One long side of a welded cabinet frame never needs opening. It has to be closed for good against paint mist and the knocks of a workshop.

- Two upright legs, 60 mm square with 6 mm corner radii, stand 720 mm apart.
- Between them run two horizontal square tubes, 50 mm high with 5 mm corner radii. The gap between the tubes is 395 mm.
- The tubes' outer faces are flush with each other and lie 5 mm behind the legs' outer faces. Nothing may stand proud of the legs.
- The part carries no equipment, and its edges must be open to a continuous joint with the frame.
- The whole frame is painted afterwards.
- Yearly need: 120.

This is a plain cover, so it stays a flat blank: 2 mm DC01 sheet, laser-cut, with no folds and no holes. It welds to the legs and tubes and is painted with them, which leaves no gasket or screw for mist to get past.

The blank is 718 mm wide, which leaves about 1 mm at each leg for the weld to fill. The full 720 mm would leave it no room: the legs' rounded corners give less than 0.1 mm a side at the sheet's inner face, and legs drawn in by their own welds would keep it out. Its height is 425 mm, which laps each tube by 15 mm. The first 5 mm of that lap lies over the tube's rounded corner, so 10 mm rests on flat metal where the weld can hold.

Lying on the tubes' faces, the 2 mm sheet stays 3 mm behind the legs' outer faces, and the legs take the knocks of anything that spans them both. Anything narrower can strike the sheet and may dent it. The corners are rounded by 2 mm.

The model, in build123d:

```python
"""Side panel."""

from build123d import *

CAB_D = 840
CAB_H = 590
TOP_T = 15
LEG = 60
RAIL = 50
FLOOR_GAP = 80
SHEET = 2
OPEN_LOW, OPEN_HIGH = FLOOR_GAP + RAIL, CAB_H - TOP_T - RAIL
SIDE_OPEN = CAB_D - 2 * LEG
PANEL_LAP = 15
PANEL_GAP = 1  # at each leg, for the weld to fill


def panel_outline(width):
    with BuildSketch() as outline:
        RectangleRounded(width, OPEN_HIGH - OPEN_LOW + 2 * PANEL_LAP, 2)
    return outline.sketch


with BuildPart() as panel:
    extrude(panel_outline(SIDE_OPEN - 2 * PANEL_GAP), amount=SHEET)

result = panel.part
```
